Before a space probe is lowered onto its base plate, a small yoke waits there on a pin, and it can roll and slide. Design the support that keeps it level within 2 degrees and on its pin. Three a year.

Datum: the plate's top under the yoke's middle; y toward the pin's free end, z up.
- The yoke is 38 mm along x, 11 along y, and lies from z = 7.5 to 18. It weighs 10 g.
- The 5 mm pin runs along y at z = 12.5 and ends at y = 4.5.
- Screws reach the yoke through 8 mm holes in the plate at x = ±13. Keep these open.
- A pin puller begins at y = -6.5, an antenna at y = 23, and the probe's floor is at z = 18.

Later the yoke leaves straight up with the probe, at 0.5 m/s. Nothing may catch it.

The yoke needs a stop below and one beyond the pin's free end, and nothing above. That makes a plain step.

The bed lies at 7.3 mm, 0.2 under the yoke. It is 16 mm wide, so the yoke can roll by 0.2/8, or 1.4 degrees, before it touches. That width also leaves 1 mm to each screw hole. The shoulder starts 1 mm beyond the yoke's side, so the yoke cannot slide off the pin. It rises to 14 mm and overlaps the yoke by 6.5 mm.

Two M3 screws go through the shoulder, 11.5 mm from the middle, out of the yoke's way. The block ends at y = 16.5, well short of the antenna.

The load is some 10 g, so 6061-T6 is ample. It is milled upright in one piece and hard anodised.

The model, in FreeCAD:

```python
"""Yoke cradle. Keeps the yoke level on its pin until the probe comes."""

import FreeCAD as App
import Part
from FreeCAD import Vector

CLEAR = {2: 2.4, 2.5: 2.9, 3: 3.4, 4: 4.5, 5: 5.5}
PLATE_T = 8
RING_H = 9
SPLIT_Z = PLATE_T + RING_H
DECK_Z = SPLIT_Z + RING_H
GUIDE_H = 14
YOKE_L = 38
YOKE_W = 11
YOKE_H = 10.5
YOKE_ROOM = 1
CRADLE_W, CRADLE_END, CRADLE_PLAY, CRADLE_HOLES = 16, 16.5, 0.2, [(-4, 11.5), (4, 11.5)]

CRADLE_BED, CRADLE_CHEEK = DECK_Z - YOKE_H - CRADLE_PLAY - PLATE_T, YOKE_W / 2 + YOKE_ROOM

cradle = Part.makeBox(CRADLE_W, CRADLE_END + YOKE_W / 2, GUIDE_H, Vector(-CRADLE_W / 2, -YOKE_W / 2, 0))
cradle = cradle.makeFillet(1, [e for e in cradle.Edges if e.BoundBox.ZLength > GUIDE_H / 2])

cradle = cradle.cut(
    Part.makeBox(YOKE_L, 2 * CRADLE_CHEEK, GUIDE_H, Vector(-YOKE_L / 2, -CRADLE_CHEEK, CRADLE_BED))
)
for x, y in CRADLE_HOLES:
    cradle = cradle.cut(Part.makeCylinder(CLEAR[3] / 2, GUIDE_H, Vector(x, y, 0)))

result = cradle
Part.show(result)
```
